Moving half of an overhead hand punch, 6,000 a year; keep it light. Millimetres from its pivot, handle along x, y away from the fixed frame.

- It straddles the frame's 7 thick web. Pins of 5.96 pass through the pivot and a 17×7.2 roller at (0, −27); each pin has 22.6 between head and ring.
- The frame offers flats 13.7 above the pivot, behind it, and 14.5 above, ahead of it. Stop there at 8° and 43° between the handles.
- The punch slides along the frame, 28 below the pivot: shank 5.99, head 13×4. The roller pushes it. The lever must also pull it back, its head's underside at least 4.5 behind the pivot at 43°. The punch guide ends 26 ahead of the pivot.
- Grip pocket from (38, 23): 16.8×16, tapering to 15.2×14.4 (92 deep), swelling outward to 17.6×14.6 (104 deep); total 112.
- Loads: roller 1,440 N, pivot 1.6 kN, grip end 280 N.

One casting does three jobs: handle, roller arm and puller. A356-T6 keeps it light, and gravity die casting suits its thick fork.

The fork is cast solid, then slotted to 7.4 mm, which leaves 0.2 mm a side on the web and 0.1 mm on the roller. Both cheeks are drilled and reamed in the same set-up, so the pin holes line up. The slot's root is two flats at 8° and 43°, which land on the frame as the stops.

The cheeks are 16 mm over their outsides. A rib from pivot to roller widens them to 22 mm, inside the pins' 22.6 mm, and spreads the roller load: 720 / (7.3 × 6) = 16 MPa a side.

A rounded finger on each cheek passes beside the shank and catches the head, drawing its underside 5.7 mm behind the pivot. The notch behind the fingers has a 3 mm radius, because the cheeks are most stressed there.

The handle is a T-section that ends in an oval tang, 0.3 mm a side over the pocket, with a knob.

The model, in FreeCAD:

```python
"""Lever."""

import math

import FreeCAD as App
import Part
from FreeCAD import Vector

DRAFT, EDGE_R, BLEND_R = 2, 1.5, 1.2  # the castings' walls, outside edges and inside corners
SHUT, OPEN = 8, 43
WEB = 3.5
WEB_TOP = 14.5
PIN_HOLE = 6
STOP_Y = 13.7
CHEEK, RIB = 8, 11  # half thicknesses
ARM, RIB_R = 27, 6.2  # pivot to roller, and the rib that joins them
SLOT = WEB + 0.2  # half width of the milled fork, with room for the cast web's scatter
NOTCH_R = 3  # at the root of the roller's arm, where the cheeks are most stressed; rounded as a cast corner must be
NECK_BLEND, HAUNCH = 2, 2  # where the handle leaves the cheeks
FINGER = [(-27, -12.5, 22), (-24.4, -29.2, 4.4), (-15.4, -27.6, 4.4), (-17.3, -15.2, 4), (-16, -11.8, 1), (-12, -12.3, 6)]
HANDLE_H = 17
FLANGE = 8.5
BACK_R = 6
STEM = 4.5
LEVER_MOUTH, LEVER_HANDLE_Y = 38, 23
TANG_START, TANG_SHORT, TANG_RAMP, TANG_DRAFT, TEE_END = 1, 3, 30, 0.5, 10
LEVER_HANDLE = Vector(LEVER_MOUTH, LEVER_HANDLE_Y, 0)
GRIP_H, GRIP_W, GRIP_WALL = 20, 19, 1.6
STRETCH = 0.3  # a side, over the tang
LEVER_GRIP_END = [(93, -10, 10, 9.5), (97.5, -10, 10.3, 9.5), (101.5, -10, 12, 9.6), (105.5, -9.9, 12.7, 9.4), (109, -8.8, 11.5, 8.5),
                  (111.5, -6.5, 9.2, 6.8), (113, -3.8, 6.4, 4.5), (113.8, -1.2, 3.8, 2.2), (114, 0.3, 2.3, 0.8)]


def tan(degrees):
    return math.tan(math.radians(degrees))


def rounded(*corners, inset=0, z=0):
    """A polygon, anticlockwise, from corners (x, y) or (x, y, radius), drawn in by the inset."""
    points = [Vector(c[0], c[1], z) for c in corners]
    count = len(points)
    path = []
    for i, corner in enumerate(corners):
        before = (points[i] - points[i - 1]).normalize()
        after = (points[(i + 1) % count] - points[i]).normalize()
        turn = math.degrees(math.atan2(before.cross(after).z, before.dot(after)))
        inward = Vector(-before.y, before.x, 0)
        tip = points[i] + (inward - before * tan(turn / 2)) * inset
        if len(corner) == 3:
            radius = math.copysign(corner[2], turn) - inset  # negative in an inside corner
            length = radius * tan(turn / 2)
            start, end = tip - before * length, tip + after * length
            centre = start + inward * radius
            path.append((start, centre + (tip - centre).normalize() * abs(radius), end))
        else:
            path.append((tip,))

    edges = []
    for i, stops in enumerate(path):
        if len(stops) == 3:
            edges.append(Part.Arc(*stops).toShape())
        edges.append(Part.LineSegment(stops[-1], path[(i + 1) % count][0]).toShape())
    return Part.Wire(edges)


def pad(corners, height):
    """A drafted plate on the mid-plane with a rounded top edge."""
    top = rounded(*corners, inset=height * tan(DRAFT), z=height)
    plate = Part.makeLoft([rounded(*corners), top], True, True)
    top_face = max(plate.Faces, key=lambda face: face.CenterOfMass.z)
    return plate.makeFillet(EDGE_R, top_face.Edges)


def foot(part, level, raised):
    """The inside corners where a raised piece stands on the face at that level."""
    def touches(edge):
        middle = edge.discretize(3)[1]
        return abs(middle.z - level) < 0.01 and raised.distToShape(Part.Vertex(middle))[0] < 0.001

    return [edge for edge in part.Edges if touches(edge)]


def egg_section(x, inner, outer, half):
    """An egg, fuller toward the handle's back."""
    upper = [(1, 0), (0.91, 0.55), (0.58, 0.91), (0.1, 1), (-0.45, 0.85), (-0.88, 0.5), (-1, 0)]
    ring = upper + [(u, -w) for u, w in upper[-2:0:-1]]
    points = [Vector(x, (outer + inner + u * (outer - inner)) / 2, w * half) for u, w in ring]
    curve = Part.BSplineCurve()
    curve.interpolate(Points=points, PeriodicFlag=True, Parameters=[float(k) for k in range(len(ring) + 1)])
    return Part.Wire([curve.toShape()])


def grip_form(end, depth):
    """A grip's form at a depth under its outside, where it narrows toward the knob so that a core draws."""
    rows = [(end[0][0] * k / 12, -GRIP_H / 2, GRIP_H / 2, GRIP_W / 2) for k in range(12)] + end
    sections = []
    for x, inner, outer, half in rows:
        under = depth + x * tan(TANG_DRAFT)
        middle, size = (outer + inner) / 2, 1 - 2 * under / max(GRIP_H, outer - inner)
        sections.append(egg_section(x * (1 - depth / end[-1][0]), middle + size * (inner - middle), middle + size * (outer - middle), size * half))
    return Part.makeLoft(sections, True, False, False, 8)


def tang(end):
    """It fills the grip, and its knob keeps the grip on."""
    start, stop = TANG_START, end[-1][0] - TANG_SHORT
    ramp, slope = GRIP_W * tan(TANG_RAMP), GRIP_W * tan(DRAFT)
    outline = [(start, 0), (start + ramp, -GRIP_W), (stop - slope, -GRIP_W),
               (stop, 0), (stop - slope, GRIP_W), (start + ramp, GRIP_W), (start, 0)]
    length = Part.Face(Part.makePolygon([Vector(x, -GRIP_H, z) for x, z in outline])).extrude(Vector(0, 2 * GRIP_H, 0))
    return grip_form(end, GRIP_WALL - STRETCH).common(length)


def fork_root(reach=35):
    """Rear end, apex and front end of the fork's root. Its two flats land on the web as the lever's stops."""
    shut, wide = STOP_Y / math.cos(math.radians(SHUT)), WEB_TOP / math.cos(math.radians(OPEN))
    apex = (wide - shut) / (tan(OPEN) - tan(SHUT))
    return (reach, shut - reach * tan(SHUT)), (apex, shut - apex * tan(SHUT)), (-reach, wide + reach * tan(OPEN))


def arm_rib():
    """A drafted rib with round ends, from the pivot to the roller."""
    outline = rounded((0, 0), (RIB_R, 0), (RIB_R - RIB * tan(DRAFT), RIB, EDGE_R), (0, RIB))
    section = Part.Face(outline.rotated(Vector(0, 0, 0), Vector(1, 0, 0), 90))
    end = section.revolve(Vector(0, 0, 0), Vector(0, 0, 1), 180)
    half = end.fuse(section.extrude(Vector(0, -ARM, 0)))
    return half.fuse(half.rotated(Vector(0, -ARM / 2, 0), Vector(0, 0, 1), 180)).removeSplitter()


def lever_casting():
    """The fork is cast solid."""
    back, tail = LEVER_HANDLE_Y + HANDLE_H / 2, LEVER_MOUTH + TEE_END
    under, flange = back - HANDLE_H, back - FLANGE
    profile = [(-10.5, back, 21), *FINGER, (-RIB_R - 1, -11.7, NOTCH_R), (-1, -ARM - 1), (5.5, -ARM - 1),
               (23.5, flange, 3), (tail, flange), (tail, back)]
    cheek = pad(profile, CHEEK)
    crown = Part.Face(rounded((-2 * ARM, 0), (back, 0), (back - CHEEK * tan(DRAFT), CHEEK, BACK_R), (-2 * ARM, CHEEK)))
    crown = crown.extrude(Vector(0, 0, 2 * tail))
    crown.Placement = App.Placement(Vector(-tail, 0, 0), App.Rotation(Vector(1, 1, 1), 120))  # x to y, y to z
    stem = pad([(0, under - HAUNCH), (tail - 2, under), (tail - 2, LEVER_HANDLE_Y + 3), (0, LEVER_HANDLE_Y + 3)], STEM)
    rib = arm_rib()

    # the handle's round back runs on over the fork
    lever = cheek.common(crown).fuse(stem).removeSplitter()
    lever = lever.makeFillet(NECK_BLEND, foot(lever, STEM, cheek))
    lever = lever.fuse(rib).removeSplitter()
    lever = lever.makeFillet(BLEND_R, foot(lever, CHEEK, rib))
    lever = lever.fuse(lever.mirror(Vector(0, 0, 0), Vector(0, 0, 1))).removeSplitter()
    return lever.fuse(tang(LEVER_GRIP_END).translated(LEVER_HANDLE)).removeSplitter()


rear, apex, front = fork_root()
outline = [rear, apex, front, (front[0], -2 * ARM), (rear[0], -2 * ARM), rear]
fork = Part.Face(Part.makePolygon([Vector(x, y, -SLOT) for x, y in outline])).extrude(Vector(0, 0, 2 * SLOT))
pins = [Part.makeCylinder(PIN_HOLE / 2, 4 * RIB, Vector(0, y, -2 * RIB)) for y in (0, -ARM)]

result = lever_casting().cut(fork).cut(pins[0]).cut(pins[1]).removeSplitter()
Part.show(result)
```
